When its latch lets go, a drive tray's handle should swing out by itself through 45°. Design the spring for it.

Take the pivot axis as datum, in mm. The pin is 2.4 in diameter, and the handle's two hubs leave 10.2 between them along it. A fixed steel wall stands 4 to the right of the axis. The handle offers a rib, 9 to 11 to the left, whose rear face lies 2.55 in front of the axis; pushing it forward opens the handle.

We want at least 20 N mm left at full opening and no more than 80 N mm when shut, since the user works against it. The handle stays shut for years and makes 500 swings in warm, dry server air. No grease. Quantity: 200,000 a year.

A torsion coil round the pin needs no mounting of its own. I choose 0.9 mm stainless 301 spring wire, which needs no plating, wound on an automatic coiler.

The mean diameter is 4.2, so the bore of 3.3 clears the 2.4 pin even as closing winds it tighter. About 8.2 turns at 1.05 pitch make it 9.5 long overall, within the 10.2 between hubs. The pitch leaves 0.15 between turns, so they do not rub.

The rate is about 185,000 x 0.9⁴ / (64 x 4.2 x 8.2) = 55 N mm per radian, or 43 N mm over 45°. Set to 70 N mm shut, it keeps about 27 open. Bending stress when shut is 32 x 70 / (π x 0.9³) = 980 MPa before curvature; relaxation over years is to be tested.

One straight leg, 10.5 long, bears on the handle's rib. The other ends against the wall.

CAD program (CadQuery, mm):

```python
"""Lever spring, drawn as fitted with the handle shut, under 70 N mm.

Coil it to its free shape, not to this one: there the handle's leg stands 73 degrees further toward open.
"""

from math import cos, radians, sin
import cadquery as cq

BIG_W = 101.6
INNER = BIG_W / 2 + 0.2
PIVOT_X = 47
WIRE = 0.9
WIND_R = 2.1
WIND_TURNS = 8
WIND_PITCH = 1.05
LEG_ANGLE = 75
LEVER_LEG = 10.5
WIND = 360 * WIND_TURNS + LEG_ANGLE
WIND_HALF = WIND / 360 * WIND_PITCH / 2
WALL_LEG = (INNER - PIVOT_X - (WIND_R + WIRE / 2) * sin(radians(LEG_ANGLE))) / cos(radians(LEG_ANGLE))


def spring_tips():
    """The tips of the lever spring's legs, on the side wall and on the lever, about the pivot."""
    turn = cq.Location((0, 0, 0), (0, 0, 1), LEG_ANGLE - 90)
    wall = (turn * cq.Location((WIND_R, WALL_LEG, WIND_HALF))).toTuple()[0]
    return wall, (-LEVER_LEG, -WIND_R, -WIND_HALF)


wall, lever = spring_tips()
coil = (
    cq.Wire.makeHelix(WIND_PITCH, 2 * WIND_HALF, WIND_R)
    .rotate(cq.Vector(0, 0, 0), cq.Vector(0, 0, 1), -90)
    .translate(cq.Vector(0, 0, -WIND_HALF))
    .Edges()[0]
)
wire = cq.Wire.assembleEdges(
    [
        cq.Edge.makeLine(cq.Vector(*lever), coil.startPoint()),
        coil,
        cq.Edge.makeLine(coil.endPoint(), cq.Vector(*wall)),
    ]
)
spring = (
    cq.Workplane("YZ", origin=lever)
    .circle(WIRE / 2)
    .sweep(cq.Workplane(obj=wire), isFrenet=True, transition="transformed")
)

result = spring
```
